Each pole of a moulded PA6 terminal block is loaded from below with a steel clamp cage. Something must then shut the pocket for good and hold the cage up.

- The cage's flat underside is 12 x 9.
- At that level the pocket measures 12.66 x 9.46. It widens downward at 0.5° a side, to 12.75 x 9.55 at 5 mm lower.
- The pocket's long walls are whole. Its end walls are cut by slots about 7 and 8 wide.
- At least 2 mm must stay free between the closure and the block's underside, 7.9 below the cage, for another part's catch.
- A screwdriver pushes down on the cage with up to 50 N.
- Live metal is above, so the part must insulate and resist flame.
- Five go into each product: 7,500 a year.

With the block in PA6, a plug of the same flame-retardant PA6 can be welded in by ultrasound, without screws or glue. The joint is a shear weld. The top, 12.4 x 9.2, drops into the pocket with 0.13 mm to spare at each side. The plug then widens to 13.05 x 9.85 at the bottom, 0.3 mm over the pocket, and that excess melts as it is pressed home.

It is 5 mm high, which leaves the free space below. The last 2.7 mm or so of height welds along the two long walls, about 68 mm². The screwdriver's 50 N loads that by only 0.7 MPa.

The plug is hollow from below, with a 1.2 mm roof and walls of 1.3 to 1.5 mm, so it cools evenly and does not sink where the cage stands on it. A plain two-plate mould makes it.

The part in build123d (millimetres):

```python
"""Large plug."""

from math import radians, tan
from types import SimpleNamespace
from build123d import *

DRAFT = 0.5
LEAN = tan(radians(DRAFT))
LARGE = SimpleNamespace(
    pitch=11.25, depth=25, top=23, shoulder=23, floor=-3.5, sill=-3.6, mouth=(6.6, 11), axis=13, hole=4.6, pad=10, marker=(4.3, 3, 8),
    cage=(12, 9, 15), roof=4, width=5.4, plate=0.8, tag=9.8, bend=30,
    thread=4, lead=0.7, shank=12, head=(7, 2.6), slot=1.2, travel=7)
BAR_T = 1.2
PLAY, SLACK = 0.1, 0.3  # room for a moulded and for a cut size
PLUG_H = 5
PLUG_WALL = 1.2
WELD = 0.3  # a plug's oversize, which melts in its shear joint


def window(t):
    """Width and height of a cage's window: bar, conductor and pressure plate."""
    return t.width + 2 * PLAY, BAR_T + t.travel + t.plate + PLAY


def cage_top(t):
    return t.floor - BAR_T + window(t)[1] + t.roof


def cage_floor(t):
    return cage_top(t) - t.cage[2]


def plate_height(t):
    return 2 * t.plate + t.shank + t.head[1] + PLAY


def plate_top(t):
    return t.floor + t.travel + plate_height(t)


def pocket(t, depth=0):
    """Length and width of a cage's pocket, that far under its ceiling."""
    return t.cage[0] + SLACK + PLAY + 2 * LEAN * depth, t.cage[1] + 2 * PLAY + 2 * LEAN * depth


t = LARGE

length, width = pocket(t)
seat_l, seat_w = pocket(t, t.cage[2] + PLUG_H)
room_w = t.head[0] + 2 * PLAY + 2 * LEAN * (plate_top(t) - cage_floor(t) + PLUG_H)
with BuildPart() as cup:
    with BuildSketch():
        Rectangle(length, width)
    with BuildSketch(Plane.XY.offset(-PLUG_H)):
        Rectangle(seat_l + WELD, max(seat_w, room_w) + WELD)
    loft(ruled=True)
    with BuildSketch(Plane.XY.offset(-PLUG_H)):
        RectangleRounded(length - 2 * PLUG_WALL, width - 2 * PLUG_WALL, PLUG_WALL / 2)
    extrude(amount=PLUG_H - PLUG_WALL, taper=DRAFT, mode=Mode.SUBTRACT)

result = cup.part
```
